Background: in a toy's gearbox, the motor drives a crown gear at right angles. Distances are from the motor's front face, along its shaft.

- Shaft: 2 mm across, knurled, 9 mm long, with a 1.6 mm bearing boss at its foot.
- Crown gear: 32 teeth, module 0.5, 20 degrees. Its teeth lie between 3.7 and 4.6 mm from the face, and their root plane is 3.28 mm from the shaft's axis.
- Reduction wanted: 3.2:1.
- Motor: 7,000 rpm at 0.7 mN·m; 2.3 mN·m when stalled.
- It must run quietly in a little grease and never slip on the shaft.
- One per toy, 100,000 a year.

A 3.2:1 step against 32 teeth means 10 teeth, with a pitch diameter of 5 mm. Stalled, the tooth force is 2.3/2.5 = 0.9 N, small enough for plastic. Acetal runs quietly with little grease, and moulding repeats such fine teeth cheaply.

Ten teeth at 20 degrees would be badly undercut. The profile is therefore shifted outward by 0.15 mm, which thickens the roots. The tips then reach a radius of 3.13 mm and clear the crown's root plane by 0.15 mm.

The pinion is 4 mm long. Pressed on to begin 2.3 mm from the motor, it clears the boss by 0.7 mm and overlaps the crown's teeth by more than 1 mm at both ends, so its position needn't be exact. The length also gives the press fit its grip: the bore is 1.94 mm on a 2 mm shaft, whose knurl still holds as the acetal relaxes. About 1 mm of wall remains under the tooth roots. Both ends of the bore have a lead-in, so either can go on first.

The part in build123d (millimetres):

```python
"""Motor pinion. Z = 0 is its end toward the motor, 2.3 mm from the motor's front face."""

import math
from functools import cache
from build123d import *

TIGHT = 0.06  # press fits, on the diameter
SHAFT_D = 2
MODULE, PRESSURE, BACKLASH, SHIFT = 0.5, 20, 0.12, 0.3
PINION_T = 10
PINION_L = 4


def polar(r, angle):
    return r * math.cos(math.radians(angle)), r * math.sin(math.radians(angle))


def turned(points, axis=Axis.Z):
    """A solid of revolution through (radius, distance along the axis)."""
    plane = Plane(axis.position, z_dir=axis.direction)
    profile = Face(Wire.make_polygon([plane.from_local_coords((r, 0, h)) for r, h in points]))
    return Solid.revolve(profile, 360, axis)


def involute(angle):
    return math.tan(angle) - angle


def half_tooth(teeth, shift, r):
    """Half the angle that a tooth takes at radius r."""
    pitch, pressure = MODULE * teeth / 2, math.radians(PRESSURE)
    base = pitch * math.cos(pressure)
    thick = MODULE * (math.pi / 2 + 2 * shift * math.tan(pressure)) - BACKLASH / 2
    return thick / (2 * pitch) + involute(pressure) - involute(math.acos(min(base / r, 1)))


@cache
def spur(teeth, shift):
    """An involute outline with a tooth on +X."""
    pitch = MODULE * teeth / 2
    tip, root = pitch + MODULE * (0.95 + shift), pitch - MODULE * (1.25 - shift)
    start = max(pitch * math.cos(math.radians(PRESSURE)), root + 0.15)
    flank = [(r, math.degrees(half_tooth(teeth, shift, r))) for r in (start, (start + tip) / 2, tip)]
    foot = flank[0][1] + math.degrees(0.06 / root)
    with BuildSketch() as outline:
        with BuildLine():
            for k in range(teeth):
                a, step = 360 * k / teeth, 360 / teeth
                for s in (-1, 1):
                    Line(polar(root, a + s * foot), polar(start, a + s * flank[0][1]))
                    ThreePointArc(*[polar(r, a + s * h) for r, h in flank])
                Line(polar(tip, a - flank[2][1]), polar(tip, a + flank[2][1]))
                Line(polar(root, a + foot), polar(root, a + step - foot))
        make_face()
    return outline.sketch


def bore(z0, z1, d):
    """A shaft hole with a lead-in at each end."""
    return turned([(0, z0), (d / 2 + 0.25, z0), (d / 2, z0 + 0.3), (d / 2, z1 - 0.3), (d / 2 + 0.25, z1), (0, z1)])


with BuildPart() as pinion:
    extrude(spur(PINION_T, SHIFT), PINION_L)
    add(bore(0, PINION_L, SHAFT_D - TIGHT), mode=Mode.SUBTRACT)

result = pinion.part
```
